- Upper front cover of a hand pipette. Datum: d down from the top rim, y forward from the rear joint.
- Outside, half width × y: 17.2 × 19.6 mm at d 0, 16.5 × 19.6 at 30, 15.2 × 19.2 at 59.5, 13.9 × 17.4 at 89.
- Front shell: seam from d 38 (sides) to 77.5 (front); its lip rises 1.2 mm behind, except over the middle 11 mm.
- Rear shell's lips reach in 1.2 mm.
- Window: 24 × 42.2 × 1.1 mm, flush, top at d 19.8; 1.2 mm rear peg at x 10.5, d 54.
- Display: 16.8 × 36 mm, centre d 42.
- Ejector: 3 mm rod at y 10.5; its arm descends to d 21. The arm's 2.4 mm blade, 4.6 mm over its clips, passes forward; its top rests at d 4.6, its underside stops at d 15.5 under 45 N.
- Cap's hooks: x ±14.5, y 4.6, d 8.
- 2.2 mm screws: x ±12.3, d 18.5, from y 0.7 to 10.
- Ethanol wiping; 20,000 yearly.

The window needs a recess 1.1 mm deep, but the wall is only 1.4 mm. Behind the window the wall is therefore thickened inward, which leaves a 1.2 mm ledge for bonding instead of 0.3 mm. An opening of 17.6 × 36.8 mm in the ledge shows the whole display.

The ejector's blade runs in a slot 5.1 mm wide. The slot's foot is the end stop, and a 45 N stab presses on it with 45 / (2.4 × 1.4) = 13 MPa. Below the arm a small shelf guides the rod in a 3.3 mm slot. It is open to the rear, so that the fascia can be fitted from the front with the rod in place, and it stays 0.5 mm clear of the arm.

At the lower edge a 10 mm tongue reaches behind the front shell where that shell's lip is broken. Two ledges inside the rim hold the cap's hooks.

PC-ABS is injection moulded, which forms recess, ledges and screw bosses together.

CAD program (CadQuery, mm):

```python
"""Fascia. Z points up and the top rim lies at Z 206, so d = 206 - Z; the front faces -Y, so y forward = -Y."""

import math
import cadquery as cq

UP = (True, True, False)
DRAFT = 0.6
BODY = [(87, 12.7, 15.3, 13, 1.1), (117, 13.9, 17.4, 14.6, 1.25), (146.5, 15.2, 19.2, 16, 1.4), (176, 16.5, 19.6, 17, 1.45), (206, 17.2, 19.6, 17.4, 1.45)]
FRONT = -1
WALL = 1.4
LAP, LAP_T, LAP_INSET, LAP_PLAY, LAP_Z = 1.2, 0.95, 1.15, 0.06, 133  # the side seams are lapped above LAP_Z
SEAM = [(-2.5, 168), (-7, 154), (-11.5, 140), (-14, 132.5), (-17, 129), (-21, 128)]
TONGUE_W, TONGUE_Z, SEAM_LOW = 10, 125, 128.5
WINDOW_W, WINDOW_Z, WINDOW_T, LEDGE_T = 24, (144, 186.2), 1.1, 1.2
PEG_X = 10.5
PEG_Y = -12.4
PEG_Z = 152
PEG_HOLE = 1.8
CATCH_X = 14.5
CATCH_Z = 198
PILOT_D = 1.75
BOSS_D = 4.6
TOP_SCREW = (12.3, 187.5, 3)
EJECT = 5.5
ROD_D = 3
ROD_Y = -10.5
SOCKET_Z = 190.5
BLADE_Z = 196
BLADE_H = 5.4
FINGER_X = 2.3
WEB = 1.4
DISPLAY = (16.8, 36, 2.2)
DISPLAY_Z = 164


def across(y):
    """The sketch plane at that depth, with X across and Z up; its normal points to the front."""
    return cq.Workplane("XZ", origin=(0, y, 0))


def pair(x, z):
    return [(-x, z), (x, z)]


def drafted_bar(y, x, z, width, height, length):
    """A bar from depth y, toward the front if length is positive; it widens by the draft, with sharp corners."""
    grow = 2 * abs(length) * math.tan(math.radians(DRAFT))
    return (
        across(y)
        .center(x, z)
        .rect(width, height)
        .workplane(offset=length)
        .rect(width + grow, height + grow)
        .loft(ruled=True)
    )


def arch(z, half, depth, full):
    """Half of the housing's outline; it leans in from the parting for draft."""
    points = [(half, 0, z), (0.97 * half, full * depth, z), (0, (8 - 4 * full) / 3 * depth, z), (-0.97 * half, full * depth, z), (-half, 0, z)]
    return cq.Edge.makeBezier([cq.Vector(*p) for p in points])


def section(row, inset, side):
    z, half, front, rear, full = row
    half -= inset
    depth = side * ((front if side == FRONT else rear) - inset)
    parting = cq.Edge.makeLine(cq.Vector(-half, 0, z), cq.Vector(half, 0, z))
    return cq.Wire.assembleEdges([arch(z, half, depth, full), parting])


def hull(side, inset=0):
    """The front or rear half of the housing as a solid, so far under its skin."""
    return cq.Workplane(obj=cq.Solid.makeLoft([section(row, inset, side) for row in BODY]))


def fascia_zone():
    """All that lies above the seam between fascia and front shell."""
    tongue = cq.Workplane(origin=(0, -20, SEAM_LOW)).box(TONGUE_W, 10, 10, centered=UP)
    return (
        cq.Workplane("YZ")
        .spline(SEAM)
        .lineTo(-60, SEAM[-1][1] - 5)
        .lineTo(-60, 240)
        .lineTo(40, 240)
        .lineTo(40, SEAM[0][1] + 3)
        .close()
        .extrude(50, both=True)
        .union(tongue)
    )


def side_lap(play=0):
    """The rear shell's lips along both side seams or, with play, their rebates in the front half"""
    wires = []
    for y, draft in ((-LAP - 2 * play, 0), (6.9, 0.09)):
        outer = [(half - LAP_INSET + play + draft, z) for z, half, *_ in BODY]
        inner = [(half - LAP_INSET - LAP_T - 5 * play - draft, z) for z, half, *_ in BODY]
        wires.append(across(y).spline(outer).lineTo(*inner[-1]).spline(inner[::-1]).close().val())
    above = cq.Workplane(origin=(0, 0, LAP_Z - 3 * play)).box(80, 80, 100, centered=UP)
    return cq.Workplane(obj=cq.Solid.makeLoft(wires)).intersect(above).mirror("YZ", union=True)


def front_lap(play=0):
    """The room in which the front shell's lip runs up under the fascia, on both sides of the tongue"""
    return (
        hull(FRONT, LAP_INSET - play)
        .cut(fascia_zone().translate((0, 0.3 - LAP - 2 * play, LAP + 2 * play)))
        .cut(cq.Workplane(origin=(0, -15, SEAM_LOW)).box(TONGUE_W + 1 - 5 * play, 20, 20))
    )


def window_prism(grow=0):
    low, top = WINDOW_Z[0] - grow, WINDOW_Z[1] + grow
    half = WINDOW_W / 2 + grow
    return (
        across(-2)
        .moveTo(-half + 0.4, low + 1.4)
        .threePointArc((0, low), (half - 0.4, low + 1.4))
        .lineTo(half, top - 1.8)
        .threePointArc((0, top), (-half, top - 1.8))
        .close()
        .extrude(40)
        .edges("|Y")
        .fillet(5 + grow)
    )


def screw_bosses(side, screw, y, d):
    """A pair of bosses from depth y out to the shell's wall."""
    bosses = across(y).pushPoints(pair(*screw[:2])).circle(d / 2).extrude(-side * 20, taper=-DRAFT)
    return bosses.intersect(hull(side, WALL / 3))


def screw_holes(screw, y, d, depth):
    """A pair of cored holes from depth y toward the front; they widen toward the rear."""
    return across(y).pushPoints(pair(*screw[:2])).circle(d / 2).extrude(depth, taper=DRAFT)


def cap_ledges(side):
    ledge = drafted_bar(side * (LAP + 0.4), CATCH_X + 1, CATCH_Z + 0.85, 2, 1.2, -side * 12)
    return ledge.mirror("YZ", union=True).intersect(hull(side, WALL - 0.3))


# carries the window, and reaches under the front shell as a tongue
ledge = (
    cq.Workplane(origin=(0, -20, WINDOW_Z[0] - 1.2))
    .box(40, 19.4, WINDOW_Z[1] - WINDOW_Z[0] + 2.4, centered=UP)
    .cut(hull(FRONT, WINDOW_T + LEDGE_T))
    .union(cq.Workplane(origin=(0, -20, TONGUE_Z)).box(TONGUE_W, 15, SEAM_LOW + 4 - TONGUE_Z, centered=UP))
    .cut(hull(FRONT, WALL + LEDGE_T))
    .intersect(hull(FRONT, WALL / 2))
    .cut(hull(FRONT).cut(hull(FRONT, WALL + 0.05)).cut(fascia_zone()))
)

# leads the rod; the arm stops 0.5 above it, on the foot of the slot
rod_slot = (
    cq.Workplane(origin=(0, ROD_Y + 2, SOCKET_Z - 10))
    .slot2D(4 + ROD_D + 0.3, ROD_D + 0.3, 90)
    .extrude(10)
)
guide = (
    drafted_bar(ROD_Y + 1, 0, SOCKET_Z - EJECT - 1.1, 8, 1.2, 12)
    .intersect(hull(FRONT, WALL / 2))
    .cut(rod_slot)
)

display = (
    across(ROD_Y - 1)
    .center(0, DISPLAY_Z)
    .placeSketch(cq.Sketch().rect(DISPLAY[0] + 0.8, DISPLAY[1] + 0.8).vertices().fillet(0.6))
    .extrude(12, taper=-DRAFT)
)
# takes the window's peg
peg_hole = across(PEG_Y).center(PEG_X, PEG_Z).circle(PEG_HOLE / 2).extrude(4, both=True)
blade_slot = (
    across(ROD_Y - 5)
    .center(0, BLADE_Z - EJECT)
    .rect(2 * FINGER_X + 0.5, EJECT + BLADE_H + 0.5, centered=(True, False))
    .extrude(6)
)

fascia = (
    hull(FRONT)
    .cut(hull(FRONT, WALL))
    .intersect(fascia_zone())
    .union(ledge)
    .union(guide)
    .union(cap_ledges(FRONT))
    .union(screw_bosses(FRONT, TOP_SCREW, -WEB / 2, BOSS_D))
    .cut(window_prism(0.1).cut(hull(FRONT, WINDOW_T)))
    .cut(front_lap(LAP_PLAY))
    .cut(side_lap(LAP_PLAY))
    .cut(display)
    .cut(peg_hole)
    .cut(blade_slot)
    .cut(screw_holes(TOP_SCREW, -WEB / 2, PILOT_D + 0.05, 11))
)

result = fascia
```
